We need the inner half of a toy puppy's right front thigh. It hangs the leg in the body and passes the swing of a square shaft to it.

Depths are outward from the puppy's middle; positions are (toward tail, up) from the shoulder axis. All in mm.
- Body: a bore of 11.4 on the shoulder axis, from depth 25 to 32.5. Its draft widens it to 11.5 at depth 25. The leg turns in it.
- Shaft: 4 × 4 steel, ending at depth 47.5, with an M2 thread in its end. One leg may have to carry all of the 0.45 N m at which the drive slips.
- Outer half: meets this one at depth 40, and on the shoulder axis at depth 49.
- Knee at (4, −28): the shin's barrel, 20 across, has its inner face at depth 39.4. An O-ring, 5 × 1.5, must brake it there.
- The outer half's 4.2 knee pin ends at depth 37.1 and takes a 2 mm tapping screw from the inside.
- Trim cap over the thigh's crown: two 2.2 pegs point down into the seam at depth 40, at −6 and 1 toward the tail. Each half takes half of each peg.

Yearly need: 100,000. Indoor toy, dropped from 0.8 m.

The half is bearing, coupling and knee seat at once. ABS, injection moulded with 1.5 mm walls, does all three in one piece.

An 11 mm journal stands on the inner face and fills the body's bore with 0.4 mm of play at its root. Both are drafted, so the play grows to 0.7 mm at the inner end. The root has a 0.75 mm fillet, since a drop bends the leg there.

The square socket runs through the journal to depth 47.5 and is 0.06 mm over the shaft. It is drafted, so the shaft fits tightest at the deep end. If only the last 8 mm bear, 0.45 N m gives 3 × 450 / (16 × 8) = 10.5 MPa, which ABS stands. A floor 1.5 mm thick remains between the shaft's end and the outer half, and the M2 screw clamps it.

At the knee, a flat seat at depth 38.3 leaves 1.1 mm for the 1.5 mm O-ring. The 0.4 mm squeeze makes the friction. The pin's tip enters a pocket, and a well behind it sinks the screw's head.

CAD program (build123d, mm):

```python
"""Right thigh inner. Drawn as the left one and mirrored at the end: x runs toward the tail, y up, and depth toward -z."""

import math
from bisect import bisect
from functools import cache
from itertools import accumulate
from build123d import *

DRAFT = 1.2  # shells, degrees
CORE_DRAFT = 0.6  # bosses, ribs and wells
SHUT_DRAFT = 3.5  # where the halves of a mould shut on each other
LEG_WALL = 1.5
LEG_COVE = 0.75
LIP = 1.2  # height of the tongue along a seam
FAR = 80  # reaches through any wall
SMALL_SCREW = (2, 1.6, 4.2, 4.3)
SPIGOT, SEAT = 1, 1.5  # a boss enters its mate by SPIGOT; SEAT lies under the head
KNEE = (4, -28)  # from the shoulder
THIGH = [(*row, row[-1]) for row in [
    (-34, 1, 7, 3, 3, 4), (-34, 0, 9, 5, 11, 4), (-30, -5, 13, 5, 14, 4), (-22, -7, 17, 6, 15.5, 3.6), (-15, -16, 22, 12, 15, 3),
    (-1.5, -21, 22, 22, 16, 2.8), (11, -16, 18, 22, 10.5, 2.8), (18, -6, 8, 17, 4, 2.8), (18, -1, 4, 3, 3, 2.8)]]
SHOULDER_JOURNAL, SHOULDER_BEARING = 11, 25  # diameter, inner end
THIGH_SEAM = 40
THIGH_FACE = 33
SHIN_SEAM = 45
FORK, BARREL, BARREL_D, CHEEK_FLARE = (39.2, 50.65), 5.6, 20, (23.2, 18.6)
KNEE_JOINT = 37.1
KNEE_GAP = 1.1
DISC_SEAT = 55.6
INNER_CHEEK = 33.6
LEG_SOCKET = 47.5  # floor of the thigh's square socket
PATCH_PEGS = (-6, 1)
PATCH_PEG = 2.2
SHAFT = 4


def slope(degrees):
    return math.tan(math.radians(degrees))


def post(at, d, z0, z1, grow=0.0):
    on, high = Plane((*at[:2], z0), x_dir=(1, 0, 0), z_dir=(0, 0, z1 - z0)), abs(z1 - z0)
    return Solid.make_cone(d / 2, d / 2 + high * slope(grow), high, on) if grow else Solid.make_cylinder(d / 2, high, on)


def facets(low, high):
    """The solid between two polygons."""
    sides = [(low[k - 1], low[k], high[k], high[k - 1]) for k in range(len(low))]
    return Solid(Shell([Face(Wire.make_polygon(corners)) for corners in (low, high, *sides)])).fix()


def widened(points, by):
    """An outline, given anticlockwise, moved outward."""
    moved = []
    for before, here, after in zip([points[-1], *points], points, [*points[1:], points[0]]):
        a, b = (Vector(here) - Vector(before)).normalized(), (Vector(after) - Vector(here)).normalized()
        moved.append(tuple(Vector(here) + Vector((a + b).Y, -(a + b).X) * (by / (1 + a.dot(b))))[:2])
    return moved


def prism(points, z0, z1, grow=0.0):
    return facets([(*p, z0) for p in points], [(*p, z1) for p in widened(points, abs(z1 - z0) * slope(grow))])


def block(x0, x1, y0, y1, z0, z1, grow=0.0):
    (x0, x1), (y0, y1) = sorted((x0, x1)), sorted((y0, y1))
    return prism([(x0, y0), (x1, y0), (x1, y1), (x0, y1)], z0, z1, grow)


def past(z, way):
    """All that lies beyond z."""
    return block(-200, 200, -200, 200, z, z + way * 200)


def edges_at(shape, z):
    """The edges that lie in one level."""
    return [edge for edge in shape.edges() if all(abs((edge @ t).Z - z) < 0.001 for t in (0, 0.3, 0.7))]


def foot_of(shape, at, d, z):
    """The round edge in which a drafted boss or well meets its floor."""
    return [edge for edge in edges_at(shape, z) if all(abs(math.dist(tuple(edge @ t)[:2], at) - d / 2) < 0.25 for t in (0, 0.3, 0.7))]


def coved(room, z, radius):
    """A hollow with a fillet round its floor at z."""
    return room.fillet(radius, edges_at(room, z)) if radius else room


def turned(profile, arc=360):
    """A polygon of (radius, z) turned about z."""
    return Solid.revolve(Face(Wire.make_polygon([(r, 0, z) for r, z in profile])), arc, Axis.Z)


def steered(rows, sections):
    """Sections at even steps along the smooth curves that the rows steer."""
    spans, fine = len(rows) - 3, []
    knots = [0] * 3 + list(range(spans + 1)) + [spans] * 3
    for step in range(401):
        u = spans * step / 400
        first = min(int(u), spans - 1)
        blend = rows[first:first + 4]
        for level in (1, 2, 3):
            shares = [(u - knots[first + k + level]) / (knots[first + k + 4] - knots[first + k + level]) for k in range(4 - level)]
            blend = [[p + (q - p) * share for p, q in zip(a, b)] for share, a, b in zip(shares, blend, blend[1:])]
        fine.append(blend[0])
    run = [0, *accumulate(math.hypot(b[0] - a[0], max(abs(q - p) for p, q in zip(a[1:5], b[1:5]))) for a, b in zip(fine, fine[1:]))]
    for k in range(sections):
        i = min(bisect(run, here := run[-1] * k / (sections - 1)) - 1, 399)
        rate = [q - p for p, q in zip(fine[i], fine[i + 1])]
        yield [p + r * (here - run[i]) / (run[i + 1] - run[i]) for p, r in zip(fine[i], rate)], rate


def shrunk(row, rate, inset):
    """The section that lies inset under the skin."""
    normals = [Vector(-out * r, rate[0]).normalized() for out, r in zip((-1, 1, 1, 1), rate[1:5])]
    along = inset * sum(n.X for n in normals) / 4
    across = [(inset - along * n.X) / max(n.Y, 0.3) for n in normals]
    return [row[0] - along, row[1] + across[0], row[2] - across[1], row[3] - across[2], row[4] - across[3], *row[5:]]


def arch(row, half, leans, place, beyond):
    """One side of a section, drafted from the seam by leans, along and across; beyond carries it on past the seam."""
    t, a0, a1 = row[:3]
    reach, power = (row[4], row[6]) if half > 0 else (row[3], row[5])
    wide, (along, lean) = (a1 - a0) / 2, leans
    rise = [math.sin(k * math.pi / 400) ** (2 / power) if 0 < k < 400 else 0 for k in range(401)]
    fine = [Vector((wide - lean * reach * r) * math.copysign(abs(c := math.cos(k * math.pi / 400)) ** (2 / power), c), reach * r) for k, r in enumerate(rise)]
    run = [0, *accumulate((b - a).length for a, b in zip(fine, fine[1:]))]
    step = run[-1] / 12
    spots = [(bisect(run, step * k) - 1, step * k) for k in range(1, 12)]
    points = [fine[0], *(fine[i] + (fine[i + 1] - fine[i]) * ((s - run[i]) / (run[i + 1] - run[i])) for i, s in spots), fine[-1]]
    if beyond:
        down = max(step, LIP + 0.4)
        points = [Vector(wide + lean * down, -down), *points, Vector(-wide - lean * down, -down)]
    ways = [(place(-along * way, -lean, way * half) - place(0, 0, 0)) * step for way in (1, -1)]
    return Edge.make_spline([place(t - along * p.Y, a0 + wide + p.X, half * p.Y) for p in points], ways, parameters=list(range(len(points))), scale=False)


def skin(rows, inset=0.0, half=0, seam=0.0, upright=True, sections=30):
    """The smooth solid that the rows steer, inset under its surface; with half, that side of the seam and a little more."""
    place = lambda t, a, b: Vector(a, t, seam + b) if upright else Vector(t, a, seam + b)
    wires = []
    for k, (row, rate) in enumerate(steered(rows, sections)):
        outward = Vector((rate[1] - rate[2]) / 2, rate[0]).normalized()
        leans = (slope(DRAFT) * outward.X * bool(half or 0 < k < sections - 1), slope(DRAFT) * outward.Y)
        edges = [arch(shrunk(row, rate, inset), side, leans, place, bool(half)) for side in ([half] if half else [1, -1])]
        wires.append(Wire(edges + [Edge.make_line(edges[0] @ 1, edges[0] @ 0)] * bool(half)))
    return Solid.make_loft(wires)


def hollow(form, wall, half, seam, inside=(), lip=0):
    """One half shell of a form, with bosses and ribs that end on its wall. lip: 1 a tongue along the seam, -1 its groove."""
    tongue = LIP * (lip > 0)
    with BuildPart() as shell:
        add(form(0, half))
        add(past(seam, -half), mode=Mode.SUBTRACT)
        if lip > 0:
            add(form(wall / 2 + 0.1, half) & block(-200, 200, -200, 200, seam, seam - half * LIP))
        if lip < 0:
            add((form(wall / 2 - 0.05, half) - past(seam + half * (LIP + 0.2), half)).cut(*inside), mode=Mode.SUBTRACT)
        add(form(wall, half).cut(*inside), mode=Mode.SUBTRACT)
        if proud := [s for s in inside if (s.bounding_box().min.Z < seam - tongue - 0.01 if half > 0 else s.bounding_box().max.Z > seam + tongue + 0.01)]:
            add([s & past(seam - half * tongue, -half) for s in proud])
    return shell.part


def well(at, screw, z, way):
    return [post(at, screw[2] + 0.25, z, z - way * (SPIGOT + 0.1)), post(at, screw[0] + 0.3, z - way, z + way * (SEAT + 1)),
            post(at, screw[3], z + way * SEAT, z + way * FAR, CORE_DRAFT)]


def sided(shape, seam, half):
    """A feature drawn upward from z = 0, set on that side of the seam."""
    return Pos(0, 0, seam) * (shape if half > 0 else shape.mirror(Plane.XY))


def cheek(at, reach, inset):
    """The round boss of a knee."""
    big, small = (d / 2 - inset for d in CHEEK_FLARE)
    return Pos(*at) * turned([(0, -2), (big + 0.05, -2), (big - 0.25, reach - 4 - inset / 3), (small + 0.3 * inset, reach - inset), (0, reach - inset)])


def patch_pegs(seam, d):
    return [Pos(x, 0, seam) * Rot(-90, 0, 0) * post((0, 0), d, 14.5, 25, CORE_DRAFT) for x in PATCH_PEGS]


@cache
def thigh_form(inset, half):
    reach = DISC_SEAT - THIGH_SEAM if half > 0 else THIGH_SEAM - INNER_CHEEK
    cove = LEG_COVE * (inset == LEG_WALL and half < 0)
    bulb = coved(skin(THIGH, inset, half, THIGH_SEAM) - past(THIGH_FACE + inset, -1), THIGH_FACE + inset, cove)
    return bulb + sided(coved(cheek(KNEE, reach, inset), reach - inset, cove), THIGH_SEAM, half)


def fork(half):
    """The gap between the cheeks, in which the shin's barrel turns."""
    floor, mouth = FORK[half > 0], THIGH_SEAM - half * 3
    return [block(-20, 30, -50, KNEE[1] + 0.8, mouth, floor, -SHUT_DRAFT), post(KNEE, BARREL_D + 0.6, floor, mouth, CORE_DRAFT)]


def shaft_socket(z0, z1):
    return block(-SHAFT / 2 - 0.03, SHAFT / 2 + 0.03, -SHAFT / 2 - 0.03, SHAFT / 2 + 0.03, z0, z1, CORE_DRAFT)


@cache
def make_left_thigh_inner():
    ring_seat = SHIN_SEAM - BARREL - KNEE_GAP
    with BuildPart() as thigh:
        add(hollow(thigh_form, LEG_WALL, -1, THIGH_SEAM, [post((0, 0), 8.4, LEG_SOCKET + SEAT, 0, CORE_DRAFT), post(KNEE, 8.4, ring_seat, 0, CORE_DRAFT)]))
        add(post((0, 0), SHOULDER_JOURNAL, THIGH_FACE + 0.5, SHOULDER_BEARING, -CORE_DRAFT))
        feet = [((0, 0), SHOULDER_JOURNAL, THIGH_FACE), ((0, 0), 8.4, THIGH_FACE + LEG_WALL), (KNEE, 8.4, INNER_CHEEK + LEG_WALL)]
        fillet([edge for foot in feet for edge in foot_of(thigh.part, *foot)], LEG_COVE)
        add(fork(-1) + patch_pegs(THIGH_SEAM, PATCH_PEG + 0.1), mode=Mode.SUBTRACT)
        add([shaft_socket(LEG_SOCKET, 20), post((0, 0), SMALL_SCREW[0] + 0.3, LEG_SOCKET - 1, FAR), *well(KNEE, SMALL_SCREW, KNEE_JOINT, -1)], mode=Mode.SUBTRACT)
        add(post(KNEE, SMALL_SCREW[2] + 0.25, KNEE_JOINT, THIGH_SEAM), mode=Mode.SUBTRACT)
    return thigh.part


result = mirror(make_left_thigh_inner(), Plane.XY)
```
